Stone blocks are held on a machine table by clamps around their foot, and this post is the upright of such a clamp. It stands on a flat sole 40 mm wide, and a bar lies on top, its underside 72 mm above the sole. An M12 pressure screw passes through the post level with the table, 45 mm above the sole, and pushes on the stone with up to 10 kN. M16 nuts, 24 mm across flats, hold the sole 60 mm to either side of the post's middle and need room for a spanner. Everything is wet with slurry. A table has eight posts, so 800 are needed a year.

Apart from two bevels that its weld needs, a plain block does this, so it is sawn from S235 flat bar, then bevelled, drilled, tapped and painted with the welded clamp. S235 welds without preheating.

The post is 72 mm high, to meet the bar, and 40 mm deep, flush with the sole. At 45 mm wide it leaves about 24 mm to the corners of each M16 nut, enough for a spanner.

The screw pushes back on the post 45 mm above the weld: 10 kN × 45 mm = 450 Nm. On a foot 45 mm wide and 40 mm deep that gives about 38 MPa in the post itself. Fillets alone would be too weak a weld: the post is flush with the sole in front and behind, so only its two 40 mm sides can take a fillet, and with a throat of 4 mm these would bear about 210 MPa, which leaves S235 nothing in reserve. So both 45 mm edges of the foot have a bevel of 8 mm at 45°, which is filled with weld and ground flush. Counting 6 mm of throat in each, 34 mm apart, these two welds alone bring the stress down to about 49 MPa.

The M12 thread runs through the full 40 mm. That is more than its strength needs, but a through hole is simple to tap and lets slurry out.

CAD program (build123d, mm):

```python
"""Clamp post."""

from collections import namedtuple
from build123d import *

LEAD_IN = 0.8
PITCH = {3: 0.5, 4: 0.7, 5: 0.8, 6: 1, 8: 1.25, 10: 1.5, 12: 1.75, 16: 2, 18: 1.5, 20: 2.5, 24: 3}
DRILL_POINTS = {"drill": 0.36, "drill-ream": 0.6}  # height over radius
POST_WIDTH = 45
POST_HEIGHT = 72
POST_SCREW_Z = 45
SOLE_WIDTH = 40
WELD_BEVEL = 8  # at 45 degrees, along the front and rear edges of the foot; filled with weld and ground flush
WAYS = {"+X": (1, 0, 0), "-X": (-1, 0, 0), "+Y": (0, 1, 0), "-Y": (0, -1, 0), "+Z": (0, 0, 1), "-Z": (0, 0, -1)}
CUT = Mode.SUBTRACT
CENTRE = ((0, 0),)
Seat = namedtuple("Seat", "name at d depth over cored keep fit spots", defaults=(0, 0, 0, 0, False, CENTRE))
Flat = namedtuple("Flat", "name at length width radius depth over", defaults=(0, 0))
Holes = namedtuple("Holes", "name at spots d depth kind through fine", defaults=("drill", False, 0))  # kind: drill, tap, ream, drill-ream (to size in one pass) or spot (a flat counterbore); fine: the pitch, if not coarse


def facing(way, x=0, y=0, z=0):
    """The plane through a point that looks along an axis."""
    return Plane((x, y, z), x_dir=(0, 1, 0) if "X" in way else (1, 0, 0), z_dir=WAYS[way])


def outline(points):
    """A face through corners (u, v) or (u, v, radius); a list among them is a smooth curve."""
    runs = [p if isinstance(p, list) else [p[:2]] for p in points]
    edges = [Edge.make_spline([Vector(p) for p in run]) for run in runs if len(run) > 1]
    edges += [Edge.make_line(a[-1], b[0]) for a, b in zip(runs, runs[1:] + runs[:1])]
    face = Face(Wire.combine(edges)[0])
    for u, v, radius in (p for p in points if isinstance(p, tuple) and len(p) == 3):
        face = face.fillet_2d(radius, [face.vertices().sort_by_distance((u, v, 0))[0]])
    return face


def prism(face, z0, z1, at=Plane.XY, mode=Mode.ADD):
    return extrude(at.offset(z0) * face, z1 - z0, dir=at.z_dir, mode=mode)


def oblong(length, width, radius=0, u=0, v=0):
    with BuildSketch() as sketch:
        with Locations((u, v)):
            if 2 * radius == width:
                SlotOverall(length, width)
            elif radius:
                RectangleRounded(length, width, radius)
            else:
                Rectangle(length, width)
    return sketch.face()


def cutter(feature):
    """The half section of a round feature."""
    r, depth = feature.d / 2, feature.depth
    if isinstance(feature, Seat):
        k, top = feature.keep / 2, feature.over
        wall = [(r, -LEAD_IN), (r + LEAD_IN, 0)] if feature.fit and not k else [(r, top)]
        spigot = [(k - LEAD_IN, 0), (k, -LEAD_IN)] if feature.fit and k else [(k, top)]
        return [(k, -depth), (r, -depth), *wall, *spigot]
    if feature.through or feature.kind == "spot":
        return [(0, 0), (0, -depth), (r, -depth), (r, 0)]
    if feature.kind in DRILL_POINTS:
        return [(0, 0), (0, -depth - DRILL_POINTS[feature.kind] * r), (r, -depth), (r, 0)]
    core, beyond = (r - PITCH[feature.d] / 2, 3 * PITCH[feature.d]) if feature.kind == "tap" else (r - 0.15, 2)
    return [(0, 0), (0, -depth - beyond - 0.36 * core), (core, -depth - beyond), (core, -depth), (r, -depth), (r, 0)]


def machine(features):
    """Cuts faces, seats and holes into the part that is being built."""
    for feature in features:
        if isinstance(feature, Flat):
            prism(oblong(feature.length, feature.width, feature.radius), -feature.depth, feature.over, feature.at, CUT)
        else:
            tool = Solid.revolve(Plane.XZ * outline(cutter(feature)), 360, Axis.Z)
            add([feature.at.location * Pos(u, v) * tool for u, v in feature.spots], mode=CUT, clean=False)


POST_CUTS = [Holes("pressure screw", facing("-Y", 0, -SOLE_WIDTH / 2, POST_SCREW_Z), CENTRE, 12, SOLE_WIDTH, "tap", True)]
face = oblong(POST_WIDTH, SOLE_WIDTH)
t = POST_HEIGHT
cuts = POST_CUTS

with BuildPart() as piece:
    prism(face, 0, t)
    chamfer(piece.edges().filter_by(Axis.X).group_by(Axis.Z)[0], WELD_BEVEL)
    machine(cuts)

result = piece.part
```
